- Job: brace the two upright side plates under a mobile robot's chassis, which carry the wheel pivots, so that they do not fold sideways.
- Datum: centre line of the robot, at the underside of the chassis top plate.
- Side plates: inner faces at y = ±166.9 mm, square to the top plate. The part meets both of them and the top plate.
- Load: each wheel pushes sideways with up to 800 N at floor level, 162 mm below the datum.
- Cables: a bundle about 20 mm across crosses the part at y = -110, centred about 32 mm down.
- Room: motor cables cross underneath, so stay within 80 mm of the top plate.
- Dry indoor use.
- 120 a year, two in each robot.

The sideways push makes a moment of 800 N x 162 mm = 130 N m at the corner between side plate and top plate. A flat plate standing across the chassis takes it in its own plane, where it is stiff.

I use S235, 6 mm thick, laser-cut and welded along the top plate and both ends. It is 333.8 mm long, which fills the space between the side plates, and 60 mm deep, which leaves 20 mm above the limit for the motor cables.

A 36 mm hole at y = -110, centred 30 mm down, passes the cable bundle. It leaves 12 mm of steel above and below. Even there the full moment gives only 130,000 / 2,820 = 46 MPa. A second hole of the same size lies at y = 20. A bare cut edge can wear through the cables' insulation as the robot shakes, so the cable hole gets a rubber grommet for a 36 mm hole in a 6 mm wall, with a bore of at least 25 mm. It goes in after the powder coat and before the cables. There are no bends, and powder coat follows the welding.

The part in CadQuery (millimetres):

```python
"""Cross web. z counts up from the floor, so the underside of the top plate is at z = 162; x = 0 is the middle of the web's thickness."""

import cadquery as cq

SKIN = 2  # every cover, door and panel
PLATE = 6  # chassis plates
BASE_TOP = 170
CHASSIS_TOP = BASE_TOP - SKIN
CHASSIS_UNDER = CHASSIS_TOP - PLATE
CARRIER_Y = 175
BUSH_FLANGE = 1
SHIM_T = 1
WEB_Y = CARRIER_Y - BUSH_FLANGE - SHIM_T - 0.1 - PLATE

web = (
    cq.Workplane("YZ", origin=(0, 0, CHASSIS_UNDER - 30))
    .rect(2 * WEB_Y, 60)
    .pushPoints([(y, 0) for y in (-110, 20)])
    .circle(36 / 2)  # the cables' hole, at y = -110, gets a rubber grommet
    .extrude(PLATE / 2, both=True)
)

result = web
```
